The sealed housing of a robotic lawn mower breathes through a membrane above its floor. Please design the guard that keeps clippings and direct hose jets off the openings underneath.

Datum is the vent's centre on the floor's flat underside. The floor has one 2 mm hole there and six more on a 10 mm circle. Blind pilot holes of 2.4 mm, for 2.9 mm thread-forming screws, lie 17.5 mm ahead of and behind the centre. The caster's roller swings close by, and its top is 7 mm below the floor, so stay within 6 mm.

Air must still pass if some of the guard's openings clog. Expect wet grass, mud and sun. There is no load beyond the odd twig. We need 150,000 a year.

The guard has to pass air but stop grass, so I make a 2 mm plate with 21 holes of 1.4 mm. Together they open 32 mm², against 22 mm² for the seven holes in the floor, so about a third can clog before the guard is the tighter of the two.

That only works if air can move sideways. A recess 22 mm across and 0.6 mm deep in the bearing face joins all the holes. Round the grille a ring stands 2 mm down, which makes the part 4 mm deep in all and leaves 3 mm above the roller's top.

A plain square grid of holes, 2.8 mm apart, wouldn't keep out a hose jet from straight below: its middle hole would lie in line with the floor's middle hole, and ten more would overlap the six round it. So all 21 holes lie on a 19 mm circle. That puts them 2.8 mm outside the floor's, and the recess still passes 2π x 6 x 0.6 = 23 mm² between them, against the floor's 22 mm². Even a jet at 45°, the flattest that a hole lets through, lands 2.2 mm short of the floor's holes.

The plate is 44 x 46 mm, with two 3.3 mm holes for the screws. Glass-filled polypropylene takes no harm from water and is stiff enough at this thickness. Sun makes it brittle, so it must be a black, UV-stabilised grade. It is injection moulded in a plain two-plate mould: everything faces up or down, and the edges lean 2°.

The model, in CadQuery:

```python
"""Vent cover. A grille that keeps grass off the vent; z = 0 is the face that bears on the floor's underside, and the vent's centre lies at VENT, not at the origin."""

import cadquery as cq

SMALL_HOLE = 3.3
VENT = (-62, -358)
VENT_COVER, VENT_SCREWS = (44, 46, 6), [(0, s * 17.5) for s in (1, -1)]  # screws are measured from the vent's centre

width, height, corner = VENT_COVER
outline = cq.Sketch().rect(width, height).vertices().fillet(corner)

collar = (
    cq.Workplane("XZ", origin=(*VENT, 0))
    .polyline([(11.6, -2), (13.5, -2), (13.2, -4), (11.9, -4)])
    .close()
    .revolve(360, (0, 0), (0, 1))
)

cover = (
    cq.Workplane("XY", origin=(*VENT, 0))
    .placeSketch(outline)
    .extrude(-2, taper=2)
    .union(collar)
    # shallow drafted recess over the grille
    .pushPoints([(0, 0)])
    .circle(22 / 2)
    .cutBlind(-0.6, taper=5)
    # grille: outside the floor's holes, so that no jet goes straight through
    .polarArray(9.5, 0, 360, 21)
    .hole(1.4)
    .pushPoints(VENT_SCREWS)
    .hole(SMALL_HOLE)
)

result = cover
```
